A lineman on the ground swings a fuse holder up into its contact with a long stick. Two hooks, one on each side, keep its top from straying, and he can hang a portable load-break tool on them.

Datum: the front face and lower edge of the steel leg that carries them.

- Leg: 44 mm wide and flat, free for the hooks over its lowest 26 mm.
- Holder when closed: a round collar, 35 mm across, its axis 61 mm in front of the leg. It comes in from the front and needs 10 to 20 mm free on each side.
- Within 60 mm of the leg, sprung jaws work above the 26 mm line, up to 25 mm either side of the middle.
- A tool hung about 54 mm in front of the leg must not slide off forward.
- Either hook must take a careless pull of 250 N there without bending.
- 2,400 pairs a year, for decades of rain and frost.

Both hooks are one length of 8 mm steel rod with four bends. Rod needs no tool of its own, and one piece keeps the two sides in line.

The middle lies across the leg, where about 21 mm of it is straight for welding. From there the arms run 50 mm forward and spread until their centres are 74 mm apart. That leaves 66 mm clear, or 15.5 mm on each side of the collar, and keeps the rod outside the jaws. The ends turn up by 28 mm, which stops a tool from sliding off.

The pull decides the diameter. At worst, 250 N acts square to an arm 53 mm long and gives 13.3 N·m. An 8 mm rod has 50 mm³, so it sees 264 MPa, and S355 yields at 355. A 6 mm rod would see 625 MPa and bend.

All bends have a centre-line radius of 12 mm, 1.5 diameters. The rod is welded to the leg first and galvanised with it, so the weld is protected as well.

CAD program (CadQuery, mm):

```python
"""Guide hooks.

The origin is the centre of the rod in the middle of the leg, 4 mm in front of the leg's
face and 6 mm above its lower edge. x points forward and z up.
"""

import cadquery as cq

HOOK_D = 8
HOOK_R = 12
HOOK_ROOT, HOOK_REACH, HOOK_SPREAD, HOOK_RISE = 19, 50, 37, 28
HOOK_HALF = [(0, HOOK_ROOT, 0), (HOOK_REACH, HOOK_SPREAD, 0), (HOOK_REACH, HOOK_SPREAD, HOOK_RISE)]
HOOK_PATH = [(x, -y, z) for x, y, z in reversed(HOOK_HALF)] + HOOK_HALF

path = cq.Wire.makePolygon([cq.Vector(*p) for p in HOOK_PATH]).fillet(HOOK_R)
hooks = cq.Workplane("XY", origin=HOOK_PATH[0]).circle(HOOK_D / 2).sweep(path)

result = hooks
```
